Design the front bumper of a remote-controlled mower. It meets brush first, and steers it past the head's sides.

The datum is the middle of the machine, on the common axis of two round notches in the front edges of the bumper's arms. The arms are 4 mm plates, 521 to 525 mm to either side, and their notches can be cut to suit your part. The notches are shallow and open to the front; the bumper is laid in them and welded. Behind the bumper a flap opens, and sweeps to 25 mm behind the axis at this height. A belt guard reaches 629 mm from the middle, starting about 265 mm behind the axis. Brush must be led outside it. Stay within 750 mm of the middle.

Saplings push with up to 1.5 kN at mid-span, and must leave no permanent bend. A full-speed hit on a tree may bend the bumper, since it comes off with its arms. Rain and mud must stay out of it. 200 a year.

Brush should slide off, so the bumper is one round tube with no joints along the front. I bend it from 32 × 2 mm tube in S355.

Between the arms it spans 1,042 mm. Taken as simply supported, 1.5 kN at the middle gives 391 N m over 1,330 mm³, or 294 MPa. That stays under S355's yield, and would be too much for mild steel. A 32 mm tube also keeps 9 mm clear of the opening flap.

The front is straight until about 558 mm from the middle, so the arms' notches sit on straight tube. There it bends at 72 mm radius, and each end runs 138 mm back, 102 mm out and 50 mm up. The tips reach about 676 mm from the middle, 47 mm beyond the belt guard. Both bends have the same angle and radius, so one tool setting makes them. The square-cut ends take standard plugs.

CAD program (FreeCAD, mm):

```python
"""Bumper. x points forward, y to the left, z up; the brief's datum lies at (1606, 0, 298)."""

import math
import FreeCAD as App
import Part
from FreeCAD import Vector

TUBE_WALL = 2
BUMPER, BUMPER_Y, BUMPER_TIP, BUMPER_D, BUMPER_R = (1606, 298), 610, (1468, 660, 348), 32, 72


def both_sides(points):
    """A path from the right to the left, from its left half."""
    return [(x, -y, z) for x, y, z in points] + points[::-1]


def fillet_polyline(points, radius):
    """A wire of straight lines with an arc at each inner corner."""
    edges = []
    start = points[0]
    for before, corner, after in zip(points, points[1:], points[2:]):
        back = (before - corner).normalize()
        ahead = (after - corner).normalize()
        half = back.getAngle(ahead) / 2
        setback = radius / math.tan(half)
        arc_start = corner + back * setback
        arc_end = corner + ahead * setback
        arc_mid = corner + (back + ahead).normalize() * (radius / math.sin(half) - radius)
        edges.append(Part.LineSegment(start, arc_start).toShape())
        edges.append(Part.Arc(arc_start, arc_mid, arc_end).toShape())
        start = arc_end
    edges.append(Part.LineSegment(start, points[-1]).toShape())
    return Part.Wire(edges)


BUMPER_PATH = both_sides([BUMPER_TIP, (BUMPER[0], BUMPER_Y, BUMPER[1])])
points = [Vector(*p) for p in BUMPER_PATH]
d = BUMPER_D
r = BUMPER_R

path = fillet_polyline(points, r)
direction = points[1] - points[0]
outer = Part.Wire(Part.makeCircle(d / 2, points[0], direction))
inner = Part.Wire(Part.makeCircle(d / 2 - TUBE_WALL, points[0], direction))
tube = path.makePipeShell([outer], True, False).cut(path.makePipeShell([inner], True, False))

result = tube
Part.show(result)
```
